Design the body of a robot's wrist: it bends ±120° in a fork and carries the tool drive. 400 a year.

Datum: the bend axis z; x points to the tool. Fork cheeks at z = ±28 have a half height of 35 mm at the axis, and 37 mm at 50 mm behind it. The fork's floor lies 64 mm behind the axis.

Left: a gear output with its face at z = −23, 14 mm spigot, eight M3 threads on a 29 mm circle and a 3 mm dowel at x = −10.5. The gear's 48 mm housing reaches z = −24. Right: a 30 × 37 × 4 bearing at z = 22.5 to 26.5; the gear alone must locate the wrist. A cable post behind it has a 5.5 mm key at x = 18.5.

Front: the tool gear seats at x = 59, with a 45 mm body, 25 long, and eight screws on a 52 mm circle. Its 38 mm square motor follows, from x = 30 to −52. A rear cap needs M3 threads at x = −24, y = ±31.

With both axes at zero, a 3 mm pin comes through the right cheek at x = 26, y = 15, and a 4 mm pin through the tool gear's flange at y = 26, z = 0.

The bend drive peaks at 29 N m.

Most of this part is round about the tool axis, so I turn it from 6061-T6 bar, 75 mm across at the front, and mill the rest.

Flats at z = ±26.5 leave 1.5 mm to each cheek. Ahead they end in a point. Its edges lie 39 mm from the bend axis, parallel to the fork at full tilt, so the thick front clears the cheeks by about 2 mm.

The motor enters from the front through a 39 mm square way. That leaves 7 mm side walls, and 3.5 mm under the bend gear's screws. These are countersunk from inside, to keep clear of the motor. At 2.2 kN each they grip 8 × 2,200 × 0.15 × 0.0145 = 38 N m, above the 29 N m peak.

The bearing's bore is 37.1 mm. The ring is bonded where it settles, so it can't pull against the gear. Small reamed holes take pins that find the zero of both axes.

CAD program (CadQuery, mm):

```python
"""Wrist body."""

import math
import cadquery as cq

LIMITS = {"J5": (-120, 120)}


def polar(radius, angle):
    return radius * math.cos(math.radians(angle)), radius * math.sin(math.radians(angle))


STOCK = 1.5
LEAD_IN = 0.5
PITCH = {3: 0.5}
CLEAR = {3: 3.4}
SUNK_HEAD = 6.72  # ISO 10642 M3
DRILL_POINT = 140

# Strain wave units. z runs from a unit's seat toward the output.
GEARS = {
    "J5": {
        "body": 48,  # diameter
        "output": 12,  # z of its face
        "output_bolts": (29, 8, 3),  # circle, count, thread
        "dowel": -10.5,  # x of the pin that clocks the link on the output
        "spigot": 14,  # on the output
    },
    "J6": {
        "bolts": (52, 8, 3),  # circle, count, thread
        "body": (45, -25),  # diameter, from z
    },
}
DOWEL_HOLE = 3.05
SMALL_BEARING = (30, 37, 4)
GLUE_GAP = 0.1
ZERO_PINS = {"J5": (30, 30, 3), "J6": (26, 0, 4)}
ZERO_DEPTH = 4
FOREARM_RIM = 35
WRIST_HALF = 26.5
WRIST_BACK = -24
J6_SEAT = 59
WRIST_PROFILE = [(WRIST_BACK, 35), (27, 35), (37, 37.5), (J6_SEAT - 1.5, 37.5), (J6_SEAT, 36)]  # x, radius
WRIST_SWING = 39  # the flats reach this far from J5, square to the forearm at full tilt; they end in a point
WRIST_POCKET, WRIST_THROAT = (54, 39, 6.5), (39, 39, 4.2)  # behind and ahead of WRIST_WAIST: height, width, corner
WRIST_WAIST = 20
WRIST_CAP_SCREWS = 31
POST_KEY = 6  # the way for the cable post's key, which has 0.25 of room all round
RUN_OUT = 0.6  # of the tools that go through a wall


def turned(profile):
    """The solid of revolution about z of these (radius, z) corners."""
    return cq.Workplane("XZ").polyline(profile).close().revolve(360, (0, 0, 0), (0, 1, 0)).val()


def drill_tip(d):
    return d / 2 / math.tan(math.radians(DRILL_POINT / 2))


def drill(d, depth, sink=0):
    """A drilled hole, with a countersink if it has one."""
    r = d / 2
    mouth = [(sink / 2, 0.1), (sink / 2, 0), (r, r - sink / 2)] if sink else [(r, STOCK)]
    return turned([(0, mouth[0][1]), *mouth, (r, -depth), (0, -depth - drill_tip(d))])


def finished(d, depth, pilot, extra):
    """A hole that is drilled to the pilot's size first, and deeper by "extra"."""
    deep = depth + extra
    return turned([(0, STOCK), (d / 2, STOCK), (d / 2, -depth), (pilot / 2, -depth), (pilot / 2, -deep), (0, -deep - drill_tip(pilot))])


def tap(d, depth):
    return finished(d, depth, d - PITCH[d], 3 * PITCH[d])


def ream(d, depth):
    return finished(d, depth, d - 0.2, 1)


def bore(d, depth):
    """A bore with a lead-in."""
    r = d / 2
    return turned([(0, 0.1), (r + LEAD_IN, 0.1), (r + LEAD_IN, 0), (r, -LEAD_IN), (r, -depth), (0, -depth)])


def at(places, tool):
    """This tool at each of the points on a workplane."""
    return places.eachpoint(lambda place: tool.moved(place), True)


def wrist_flat():
    """The outline of the flats that let the wrist tilt between the forearm's cheeks."""
    tilt = math.radians(LIMITS["J5"][1])
    apex, end = WRIST_SWING / math.sin(tilt), J6_SEAT + 14
    spread = (end - apex) * -math.tan(tilt)
    return [(WRIST_BACK - 12, -50), (end, -50), (end, -spread), (apex, 0), (end, spread), (end, 50), (WRIST_BACK - 12, 50)]


wrist = (
    cq.Workplane("XY")
    .polyline([(WRIST_BACK, 0), *WRIST_PROFILE, (J6_SEAT, 0)])
    .close()
    .revolve(360, (0, 0, 0), (1, 0, 0))
)
for side in (1, -1):
    wrist = wrist.cut(
        cq.Workplane("XY", origin=(0, 0, side * WRIST_HALF)).polyline(wrist_flat()).close().extrude(side * 15)
    )
for (height, width, corner), end in ((WRIST_POCKET, WRIST_BACK), (WRIST_THROAT, J6_SEAT)):  # room for the J6 motor
    wrist = wrist.cut(
        cq.Workplane("YZ", origin=(WRIST_WAIST, 0, 0))
        .rect(height, width)
        .extrude(end - WRIST_WAIST)
        .edges("|X")
        .fillet(corner)
    )

# Recess, pilot, dowel and screw holes where the wrist sits on the J5 gear's output
gear = GEARS["J5"]
J5_OUTPUT = gear["output"] - FOREARM_RIM  # z on the wrist
output_wall = -J5_OUTPUT - WRIST_POCKET[1] / 2
output_face = cq.Workplane(cq.Plane(origin=(0, 0, J5_OUTPUT), xDir=(1, 0, 0), normal=(0, 0, -1)))
circle, count, m = gear["output_bolts"]
wrist = (
    wrist
    .cut(output_face.circle(gear["body"] / 2 + 1).extrude(WRIST_HALF + J5_OUTPUT))
    .cut(at(output_face.pushPoints([(0, 0)]), bore(gear["spigot"], output_wall + RUN_OUT)))
    .cut(at(
        cq.Workplane("XY", origin=(0, 0, J5_OUTPUT + output_wall)).polarArray(circle / 2, 180 / count, 360, count),
        drill(CLEAR[m], output_wall + RUN_OUT, SUNK_HEAD),
    ))
    .cut(at(output_face.pushPoints([(gear["dowel"], 0)]), ream(DOWEL_HOLE, output_wall + RUN_OUT)))
)

# J5 bearing bore, key of the cable post and J5 zero pin
bearing_wall = WRIST_HALF - WRIST_POCKET[1] / 2
bearing_face = cq.Workplane("XY", origin=(0, 0, WRIST_HALF))
radius, angle, pin = ZERO_PINS["J5"]
wrist = (
    wrist
    .cut(at(bearing_face.pushPoints([(0, 0)]), bore(SMALL_BEARING[1] + GLUE_GAP, bearing_wall + RUN_OUT)))
    .cut(
        cq.Workplane("XY", origin=(SMALL_BEARING[1] / 2, 0, WRIST_POCKET[1] / 2 - 0.5))
        .circle(POST_KEY / 2)
        .extrude(bearing_wall + 0.5)
    )
    .cut(at(bearing_face.pushPoints([polar(radius, angle)]), ream(pin, ZERO_DEPTH)))
)

# J6 zero pin, gear screws and gear bore
gear = GEARS["J6"]
gear_face = cq.Workplane("YZ", origin=(J6_SEAT, 0, 0))
radius, angle, pin = ZERO_PINS["J6"]
circle, count, m = gear["bolts"]
body, body_start = gear["body"]
wrist = (
    wrist
    .cut(at(gear_face.pushPoints([polar(radius, angle)]), ream(pin, ZERO_DEPTH)))
    .cut(at(gear_face.polarArray(circle / 2, 180 / count, 360, count), tap(m, 8)))
    .cut(at(gear_face.pushPoints([(0, 0)]), bore(body, 0.5 - body_start)))
)

# Cap screws
back_face = cq.Workplane(cq.Plane(origin=(WRIST_BACK, 0, 0), xDir=(0, 1, 0), normal=(-1, 0, 0)))
wrist = wrist.cut(at(back_face.pushPoints([(side * WRIST_CAP_SCREWS, 0) for side in (1, -1)]), tap(3, 7)))

result = wrist
```
